Each check valve of a laboratory burette is a glass capsule in a pocket in the pump's floor. This part holds the capsule down, and all the pumped liquid has to get past it.

Depths are from the pump's floor:
- pocket in a PTFE block, its thread M10 x 1, full to 6.8 mm, with a 9 mm core down to a step at 8.3 mm;
- below the step the pocket is 8 mm wide and holds the capsule, 7.8 mm across, whose end lies level with the step once its O-ring is squeezed by 0.4 mm;
- the piston comes down to the floor and must not touch this part;
- the capsule's narrowest opening is 2.5 mm wide, and this part should not be narrower;
- acids, alkalis, bleach, and steam at 121 °C;
- removable for cleaning;
- 4,000 a year.

A screw with a separate flow hole and a driver slot would need two features in a small end face. One hexagonal socket, 3 mm across flats and open right through, does both jobs. Its area is 0.866 x 3² = 7.8 mm², against 4.9 mm² for the capsule's 2.5 mm opening.

I turn it from ETFE rod and broach the socket. ETFE takes the reagents and the steam, and is stiffer than PTFE under the O-ring's steady push.

The screw is 8 mm long, so it ends 0.3 mm below the floor when its nose lands on the step. That stop sets the O-ring's squeeze, but only under a light hand. The nose bears on 0.785 x (8.8² - 8²) = 10.6 mm² of PTFE, which yields at about 10 MPa, so at some 100 N. With a friction of 0.1, that takes only about 0.1 N·m more than it took to land the nose; beyond it the step gives way and the O-ring is squeezed further. So the screw is turned with a 3 mm hex screwdriver in the fingertips, and no further once it lands. The nose is 8.8 mm across to pass the 9 mm core, and is wider than the 8 mm pocket, so it catches both step and glass. The thread starts 1.6 mm up, just above the end of the pocket's full thread.

CAD program (CadQuery, mm):

```python
"""Valve screw; z runs up from its nose, which lands on the pocket's step, so the pump's floor is at z = 8.3."""

import math

import cadquery as cq

PLUG_D = 10
PLUG_L = 8
PLUG_NOSE = 2.2
PLUG_KEY = 3


def rod(points):
    """A solid piece turned about z, with this outside from (r, z) points."""
    profile = [(0, points[0][1]), *points, (0, points[-1][1])]
    return cq.Workplane("XZ").polyline(profile).close().revolve(360, (0, 0), (0, 1))


PLUG_OUT = [(PLUG_D / 2 - 0.6, 0), (PLUG_D / 2 - 0.6, PLUG_NOSE - 0.6), (PLUG_D / 2, PLUG_NOSE), (PLUG_D / 2, PLUG_L)]

key = cq.Workplane("XY").polygon(6, PLUG_KEY / math.cos(math.pi / 6)).extrude(PLUG_L)
screw = rod(PLUG_OUT).cut(key)

result = screw
```
